The camera arm of a tracked robot stands on the deck and is held by four M10 bolts. We need the piece that each bolt screws into, 80 a year.

Take the top face of the hull's cross tube as zero. The tube is steel, 38.1 mm square with a 2.4 wall, and has a 22.5 hole through top and bottom. The deck plate's underside lies 8.85 above zero. At two of the four places a loose strap and a foam gasket lie between, both with 22.8 clearance holes; the strap lies flat on the tube, and the foam must not feel the bolt's preload. The bolt reaches 16 mm below the deck's underside.

With the arm stretched over one corner on rough ground, 420 Nm tips the base. The bolts lie on a 235 mm circle, so one of them pulls with 1.8 kN. Water may reach the top from outside, and the tube is closed in once the hull is welded.

A nut inside the tube could never be reached again, so the thread has to be part of the hull. I turn a plain round boss from S235 bar, 22.2 mm in diameter, which slides into the 22.5 holes and is welded to the tube.

It is 49.95 mm long. The top stands 8.85 above the tube and carries the deck plate metal to metal, so the bolt's preload goes into steel and the foam is squeezed to its 2.5 mm gap and no further. The bottom comes out 3 mm below the tube, which leaves an edge for a fillet weld there. The upper wall gets no weld, since a bead there would hold the strap off the tube: its hole leaves only 0.3 mm round the boss. The lower fillet, with legs of 2.5 mm, carries the 1.8 kN at about 15 MPa, and the upper hole keeps the boss from tilting.

The M10 thread runs right through and is tapped after welding, because heat and spatter would spoil a finished one. The bolt uses 16 mm of it, 1.6 times its diameter, which is ample in mild steel. As the thread is open below, water from the top could run down it into the hull. So the bolt goes in with medium threadlocker, which fills the thread, and the boss's top face gets a thin film of flange sealant before the deck plate is laid on.

CAD program (FreeCAD, mm):

```python
"""Deck boss. Its lower end is at z = 0, which is 41.1 below the top face of the cross tube."""

import FreeCAD as App
import Part
from FreeCAD import Vector

T64 = 6.35
LEAD = 0.5  # lead-in on every turned corner
HULL_TOP = 472
FRAME_T = T64
FRAME_Z = HULL_TOP - FRAME_T
GASKET_GAP = 2.5
DECK_Z = HULL_TOP + GASKET_GAP
MEMBER = 38.1
DECK_BOSS_D = 22.225
DECK_BOSS_L = DECK_Z - FRAME_Z + MEMBER + 3

outside = Part.makeCylinder(DECK_BOSS_D / 2, DECK_BOSS_L)
outside = outside.makeChamfer(LEAD, [e for e in outside.Edges if isinstance(e.Curve, Part.Circle)])
inside = Part.makeCylinder(10 / 2, DECK_BOSS_L + 2, Vector(0, 0, -1))

piece = outside.cut(inside)

result = piece
Part.show(result)
```
